To level a belt conveyor, a jack screw beside each leg pushes down on the foot and lifts the leg's outer tube; this part holds the screw on the tube. The tube is 35 mm square with 3 mm corners, and from its axis the vertical M10 screw stands 35 mm outward, while a floor anchor at 67.5 mm must stay reachable from above with a socket of 24 mm outside diameter. The foot comes up to 19 mm below the tube's lower end, so nothing should hang below that end. The screw lifts up to 500 N, in a dry workshop with wood dust, and 400 parts are needed a year.

This is a short bracket with a thread in it. I cut it by laser from 10 mm S235, drill and tap it M10, weld it to the tube's outward face and paint it with the thread masked.

The 10 mm thickness gives a thread as long as the screw's diameter, so no separate nut is needed. The lug sits flush with the tube's lower end and takes nothing from the lowest setting.

It projects 30 mm, to 47.5 mm from the tube's axis. That leaves 7.5 mm of steel outside the thread and 8 mm to the anchor's socket, which reaches in to 55.5 mm. At 40 mm wide it stands 2.5 mm past the tube on each side, which gives the weld room at the corners.

The screw's force acts 17.5 mm from the tube: 500 × 17.5 = 8,750 N mm. This pulls the underside away from the tube, where the flush end leaves no corner for a fillet, so the weld must run along the top and down both sides. With a 2 mm throat, the two 10 mm side welds alone have a section modulus of 2 × 2 × 10² / 6 = 67 mm³. That is 8,750 / 67 = 131 MPa, against the 208 MPa that a fillet on S235 may carry.

CAD program (FreeCAD, mm):

```python
"""Jack lug."""

import FreeCAD as App
import Part
from FreeCAD import Vector

PLATE_R = 2
LEG = 35
LUG_W, LUG_L, LUG_T = 40, 30, 10
JACK_AT = 35
LUG_TAP = Vector(0, JACK_AT, LUG_T)


def make_jack_lug():
    lug = Part.makeBox(LUG_W, LUG_L, LUG_T, Vector(-LUG_W / 2, LEG / 2, 0))
    # upright edges at the far end
    corners = [
        e for e in lug.Edges
        if abs(e.CenterOfMass.z - LUG_T / 2) < 1e-6
        and abs(e.CenterOfMass.y - (LEG / 2 + LUG_L)) < 1e-6
    ]
    lug = lug.makeFillet(PLATE_R, corners)
    hole = Part.makeCylinder(5, LUG_T, LUG_TAP, Vector(0, 0, -1))  # M10
    return lug.cut(hole)


result = make_jack_lug()
Part.show(result)
```
